The cable room in a welding robot's foot is closed at the rear by this part, through which all cables enter. From its centre, the foot has six M5 threads at x = −99, 0 and 99, y = ±57; a bought connector at x = 62 needs a 35 x 86 mm cut-out and M4 screws on 32 x 103 mm; and a separate lid at x = −50, with four M4 holes on 84 x 90 mm, carries battery gear measuring about 70 x 82 mm that must pass inward. A grease fitting, M16 x 1.5 with 12 mm of thread, goes at (20, 4), and an earth lead ends on the inner face; the room must stay sealed to IP54, the only load is the pull of two 14 mm cables, and 300 are used yearly.

This is a flat plate with two windows and many threads, so I laser-cut it from 6061 and drill and tap it in a jig. Powder coating finishes it, with the threads plugged and a spot 12 mm across masked round the earth thread on the inner face: the earth lead needs bare metal there, as the coating insulates.

The thickness, 12 mm, comes from the threads. It gives the grease fitting its full length, and it keeps the M4 threads for connector and lid blind, so no water follows them inside. The deepest drilling stops 1 mm short of the inner face.

The lid's opening is 80 x 86 mm, enough for the battery gear and for a hand. Its corners have an 8 mm radius: with square ones, less than 1 mm of metal would be left beside the lid's threads, against 4 mm now.

Between the two windows, a strip 54.5 mm wide carries the grease fitting and the earth thread. The plate measures 216 x 129 mm.

The model, in CadQuery:

```python
"""Connector plate."""

import math
import cadquery as cq

POINT = 140  # drill point, degrees
PITCH = {4: 0.7}
CLEAR = {5: 5.5}


def grid(us, vs):
    return [(u, v) for u in us for v in vs]


def window(width, height, r, x):
    return (
        cq.Workplane("XY", origin=(x, 0, 0))
        .rect(width, height)
        .extrude(PANEL)
        .edges("|Z")
        .fillet(r)
    )


def tapped(plane, at, m, depth):
    """Blind threaded holes, with the drilled core and its point below the thread."""
    drill = m - PITCH[m]
    drill_depth = depth + 3 * PITCH[m]
    tip = drill_depth + drill / 2 / math.tan(math.radians(POINT / 2))
    hole = (
        cq.Workplane("XZ")
        .polyline([
            (0, 0),
            (m / 2, 0),
            (m / 2, -depth),
            (drill / 2, -depth),
            (drill / 2, -drill_depth),
            (0, -tip),
        ])
        .close()
        .revolve(360, (0, 0), (0, 1))
        .val()
    )
    return cq.Workplane(plane).pushPoints(at).eachpoint(lambda loc: hole.moved(loc), True)


BOX_BOTTOM = 14
BOX_TOP = 146
BOX_MIDDLE = (BOX_BOTTOM + BOX_TOP) / 2
GREASE_Z = 72
GREASE_RISE = 12
BASE_BACK_SCREWS = grid((-99, 0, 99), (-57, 57))
PANEL = 12  # thick enough to keep the screws' threads blind
SOCKET_U = 62  # the connector, size 16B: cut-out 35 x 86, screws on 32 x 103
SOCKET_SCREWS = grid((-16, 16), (-51.5, 51.5))
HATCH_U = -50
HATCH_SCREWS = grid((-42, 42), (-45, 45))
PANEL_INSIDE = cq.Plane((0, 0, 0), (-1, 0, 0), (0, 0, -1))
PANEL_SOCKET_SCREWS = tapped(cq.Plane((SOCKET_U, 0, PANEL)), SOCKET_SCREWS, 4, 7.8)
PANEL_HATCH_SCREWS = tapped(cq.Plane((HATCH_U, 0, PANEL)), HATCH_SCREWS, 4, 8.3)
PANEL_EARTH = tapped(PANEL_INSIDE, [(-18, 30)], 4, 6.3)
PANEL_GREASE = (20, GREASE_Z + GREASE_RISE - BOX_MIDDLE)


def make_connector_plate():
    return (
        cq.Workplane("XY")
        .rect(216, 129)
        .extrude(PANEL)
        .edges("|Z")
        .fillet(9)
        .cut(window(35, 86, 2, SOCKET_U))
        .cut(window(80, 86, 8, HATCH_U))
        .faces(">Z")
        .workplane(origin=(0, 0, PANEL))
        .pushPoints(BASE_BACK_SCREWS)
        .hole(CLEAR[5])
        .faces(">Z")
        .workplane(origin=(0, 0, PANEL))
        .pushPoints([PANEL_GREASE])
        .hole(16)
        .cut(PANEL_SOCKET_SCREWS)
        .cut(PANEL_HATCH_SCREWS)
        .cut(PANEL_EARTH)
    )


result = make_connector_plate()
```
